- Carries the upper run of a plastic slat chain, and the cartons on it, between the wheels of a conveyor.
- Datum: the lane's middle along its length; heights from the shafts.
- Five cross bars, tops at 66, at -870, -452, 0, 400 and 880, each with an M6 thread under the chain's middle.
- The chain's underside runs at 78. Its guide tabs hang 5 mm lower and are 50.6 mm apart.
- End wheels: 78 mm radius, 40 mm wide, centred at -1,030 and 1,030.
- Load: cartons of up to 15.5 kg over two such strips, 76 N each, 378 mm long; a carton is filled while standing from -245 to 133.
- Chain speed 18 m/min, dry, from 1,030 toward -1,030; cartons come in empty and leave full. 120 a year.

The chain slides on this piece all day without lubricant, so it is polyethylene, the cheap part to wear. It is sawn from 50 x 12 mm strip, and its slots and tapered end are milled. The 12 mm fills the height from bars to chain, and 50 mm leaves the tabs 0.3 mm on each side, so the strip also steers the chain.

At 1,870 mm it runs 60 mm past the outer bars and ends clear of both wheels. A countersunk hole at 0 and four countersunk slots, all 14.4 mm wide at the top, sink the M6 heads about 0.5 mm below the sliding face.

Polyethylene is soft. Full cartons cross only the spans from 0 to -870. In the longer of these, 452 mm, one presses it down by roughly 76 x 452³ / (384 x 900 x 7,200) = 2.8 mm if both ends are held square. In the outer span, 418 mm, the end can turn on its one screw. That gives 76 x 418³ / (185 x 900 x 7,200) = 4.6 mm with the inner end square and 5 x 76 x 418³ / (384 x 900 x 7,200) = 11 mm with both ends free, so it may be about 8 mm, which must be tried with a full carton. The bar at 0 lies under the carton being filled. Both this sag and the strip's slide in its slots need watching on the first machine.

In a hall 20 K warmer, the 480 mm span grows 480 x 20 x (0.00015 - 0.000016) = 1.3 mm more than the steel sides. Held by round holes at every bar, it would bow by about 10 mm. So only the hole at 0 is round; the other four are countersunk slots that let the strip slide 3 mm each way. The farthest, at 880, needs 880 x 20 x (0.00015 - 0.000016) = 2.4 mm. A tight screw would pin the strip again, so those in the slots are thread-locked just short of tight. The strip can then turn at -452, so a full carton may press the 452 mm span down by up to 76 x 452³ / (185 x 900 x 7,200) = 5.9 mm instead of 2.8 mm, even with the end at 0 square; this too must be tried. The chain runs on at the end at 940. On its 40 mm wheel it can stand 5.3 mm off the middle, so a tab could catch on a square end. Both sides of that end therefore taper by 6 mm over the last 40 mm, and its top edge has a 2 mm bevel.

CAD program (FreeCAD, mm):

```python
"""Carton strip. x runs from the lane's middle; z = 0 is the strip's underside, on the bars' tops, 66 above the shafts."""

import FreeCAD as App
import Part
from FreeCAD import Vector

STRIP_T = 12
STRIP_W = 50
CARTON_SPACERS = (-870, -452, 0, 400, 880)
STRIP_SINK = 14.4
STRIP_SLIDE = 3  # each way, in the slots
LEAD_IN, LEAD_IN_L, LEAD_BEVEL = 6, 40, 2  # off each side, over this length, and off the top edge, where the chain runs on
CLEAR = {3: 3.4, 4: 4.5, 5: 5.5, 6: 6.6, 8: 9, 10: 11, 12: 13.5, 16: 17.5}

bars = CARTON_SPACERS
overhang = 60
start, end, side = bars[0] - overhang, bars[-1] + overhang, STRIP_W / 2


def slot(x):
    r = CLEAR[6] / 2
    left, right = x - STRIP_SLIDE, x + STRIP_SLIDE
    a, b = Vector(left, -r, 0), Vector(right, -r, 0)
    c, d = Vector(right, r, 0), Vector(left, r, 0)
    wire = Part.Wire([
        Part.LineSegment(a, b).toShape(),
        Part.Arc(b, Vector(right + r, 0, 0), c).toShape(),
        Part.LineSegment(c, d).toShape(),
        Part.Arc(d, Vector(left - r, 0, 0), a).toShape(),
    ])
    return Part.Face(wire).extrude(Vector(0, 0, STRIP_T))


points = [(start, -side), (end - LEAD_IN_L, -side), (end, LEAD_IN - side), (end, side - LEAD_IN), (end - LEAD_IN_L, side), (start, side)]
outline = Part.makePolygon([Vector(x, y, 0) for x, y in points + points[:1]])
strip = Part.Face(outline).extrude(Vector(0, 0, STRIP_T))
lead_edge = [e for e in strip.Edges if all(v.X > end - 0.01 and v.Z > STRIP_T - 0.01 for v in e.Vertexes)]
strip = strip.makeChamfer(LEAD_BEVEL, lead_edge)

holes = [slot(x) for x in bars if x != 0]
holes.append(Part.makeCylinder(CLEAR[6] / 2, STRIP_T))  # the one round hole, from which the strip grows both ways
strip = strip.cut(holes)

rims = [e for e in strip.Edges if all(abs(v.Y) < CLEAR[6] and v.Z > STRIP_T - 0.01 for v in e.Vertexes)]
strip = strip.makeChamfer((STRIP_SINK - CLEAR[6]) / 2, rims)  # the countersinks

result = strip
Part.show(result)
```
